This lid closes the top of a laboratory instrument's column, flush with its walls at 479 mm above the bench. From the centre line and the column's front, the front cover (1.5 mm sheet) runs flat to x = ±76.5, slants back at 27° to x = ±112.8, and ends in side flanges at y = 42. The rear panel, also 1.5 mm, has its outer face at y = 219 and side flanges that begin at y = 199. Side panels lie against x = ±112.8. M3 screws come through the side panels at y = 121 and through the rear panel at x = ±60, all at height 468.5, and need threads in the lid. Inside, nothing stands higher than 472. There is mains in the column, so the lid needs a tab for an earth lead underneath, at x = 102, y = 170. Edges will be painted; 150 a year.

Folded sheet gives a flush lid and somewhere to put the threads, without tooling. It is 1.5 mm DC01 steel, laser-cut and bent.

Three flanges fold down to height 460: one on each side and one at the rear. At 468.5 each side flange has one 4.25 mm hole and the rear flange has two, for four self-clinching M3 nuts, since 1.5 mm of sheet is too thin to tap well. The nut's shank measures up to 4.22 mm, which is 0.02 mm too big for a 4.2 mm hole, so these are cut at 4.25 mm, +0.08 and −0. The side flanges run from y = 46 to 195, so they stop 4 mm short of the neighbours' flanges. The rear one is 180 wide.

In front there is no flange. The edge simply follows the flat and the two slants, inside the front cover. The gap to the cover is 0.8 mm in front, slants included, and 0.3 mm at its side flanges. The gap to the rear panel on either side of the rear flange is 0.3 mm too. The flange itself lies against the panel, so the paint on those two faces also comes out of the gap in front: four coats of 0.07 mm take 0.28 mm, and four of 0.08 mm take 0.32 mm. A gap of 0.3 mm in front would keep 0.02 mm of the first, which is less than bent sheet can hold, and would not take the second at all. The 0.8 mm gap keeps at least 0.48 mm on the flat.

Small notches, 2 mm wide, part each flange from the flat edge beside it and reach 1 mm past the bend, so the sheet does not tear. All bends have a 1.5 mm inside radius.

The earth tab, a 6.3 x 0.8 mm blade, is a separate piece that the program leaves out. It is spot-welded on before painting, because screws through painted sheet are no sure earth. Its blade is masked, so that it stays bare for the lead.

CAD program (FreeCAD, mm):

```python
"""Top panel."""

import math
import FreeCAD as App
import Part
from FreeCAD import Vector

FRONT = (0, -1, 0)
SIDES = (-1, 1)
SHEET, BEND_R = 1.5, 1.5
HALF_WIDTH, COLUMN_DEPTH, COLUMN_TOP = 112.8, 219, 479
FLAT_HALF, FACET_ANGLE = 76.5, 27
FRONT_FLANGE_Y, REAR_FLANGE_Y, TOP_FLANGE_Z = 42, 199, 460
TOP_SCREW_Y, TOP_SCREW_Z, TOP_SCREW_X = 121, 468.5, 60

XY = App.Rotation()
XZ = App.Rotation(Vector(1, 0, 0), 90)  # normal -y
YZ = App.Rotation(Vector(1, 1, 1), 120)  # normal +x


def shape(*corners):
    """A flat outline through corners (x, y) or (x, y, radius)."""
    points = [Vector(c[0], c[1], 0) for c in corners]
    runs = []
    for k, (p, c) in enumerate(zip(points, corners)):
        radius = c[2] if len(c) > 2 else 0
        if not radius:
            runs.append([p])
            continue
        back = (points[k - 1] - p).normalize()
        ahead = (points[(k + 1) % len(points)] - p).normalize()
        angle = back.getAngle(ahead) / 2
        length = radius / math.tan(angle)
        middle = p + (back + ahead).normalize() * (radius / math.sin(angle) - radius)
        runs.append([p + back * length, middle, p + ahead * length])
    edges = []
    for k, run in enumerate(runs):
        edges.append(Part.LineSegment(runs[k - 1][-1], run[0]).toShape())
        if len(run) == 3:
            edges.append(Part.Arc(*run).toShape())
    return Part.Face(Part.Wire(edges))


def symmetric(*right_half):
    """An outline that is the same left and right of x = 0."""
    return shape(*right_half, *[(-c[0], *c[1:]) for c in reversed(right_half)])


def bent(line, thickness, radius):
    """The section of a sheet whose outside follows line, turning left at each bend."""
    ways = [(Vector(*b, 0) - Vector(*a, 0)).normalize() for a, b in zip(line, line[1:])]
    normals = [Vector(-w.y, w.x, 0) for w in ways]
    inside = [Vector(*p, 0) + (m + n) * (thickness / (1 + m.dot(n))) for p, m, n in zip(line, normals[:1] + normals, normals + normals[-1:])]
    is_bend = [0 < k < len(line) - 1 for k in range(len(line))]
    return shape(*[(*p, b * (radius + thickness)) for p, b in zip(line, is_bend)], *[(p.x, p.y, b * radius) for p, b in zip(inside[::-1], is_bend)])


def pad(face, low, high, plane=XY):
    solid = face.translated(Vector(0, 0, low)).extrude(Vector(0, 0, high - low))
    return solid.transformed(App.Placement(Vector(0, 0, 0), plane).toMatrix())


def drill(point, way, diameter, depth):
    """A hole from point along way."""
    return Part.makeCylinder(diameter / 2, depth, Vector(*point), Vector(*way))


CLINCH_HOLE = 4.25  # M3 self-clinching nut, whose shank is up to 4.22; cut to +0.08 and -0

edge, root, rear = HALF_WIDTH - SHEET - 0.3, SHEET + BEND_R, COLUMN_DEPTH - SHEET
front, y0, y1, half = SHEET + 0.8, FRONT_FLANGE_Y + 4, REAR_FLANGE_Y - 4, 90  # four coats of paint come out of the gap in front
corner = front + (edge - FLAT_HALF + 0.5) * math.tan(math.radians(FACET_ANGLE))
plate = pad(symmetric((FLAT_HALF - 0.5, front), (edge, corner, 2), (edge, y0 - 2), (HALF_WIDTH - root - 1, y0 - 2), (HALF_WIDTH - root - 1, y0), (HALF_WIDTH - root, y0),
                      (HALF_WIDTH - root, y1), (HALF_WIDTH - root - 1, y1), (HALF_WIDTH - root - 1, y1 + 2), (edge, y1 + 2), (edge, rear - 0.3, 2),
                      (half + 2, rear - 0.3), (half + 2, rear - root - 1), (half, rear - root - 1), (half, rear - root)), COLUMN_TOP - SHEET, COLUMN_TOP)
side_flanges = pad(bent([(HALF_WIDTH, TOP_FLANGE_Z), (HALF_WIDTH, COLUMN_TOP), (-HALF_WIDTH, COLUMN_TOP), (-HALF_WIDTH, TOP_FLANGE_Z)], SHEET, BEND_R), -y1, -y0, XZ)
rear_flange = pad(bent([(rear, TOP_FLANGE_Z), (rear, COLUMN_TOP), (y1, COLUMN_TOP)], SHEET, BEND_R), -half, half, YZ)
part = plate.fuse(side_flanges).removeSplitter().fuse(rear_flange).removeSplitter()
for s in SIDES:
    part = part.cut(drill((s * HALF_WIDTH, TOP_SCREW_Y, TOP_SCREW_Z), (-s, 0, 0), CLINCH_HOLE, SHEET))
    part = part.cut(drill((s * TOP_SCREW_X, rear, TOP_SCREW_Z), FRONT, CLINCH_HOLE, SHEET))

result = part
Part.show(result)
```
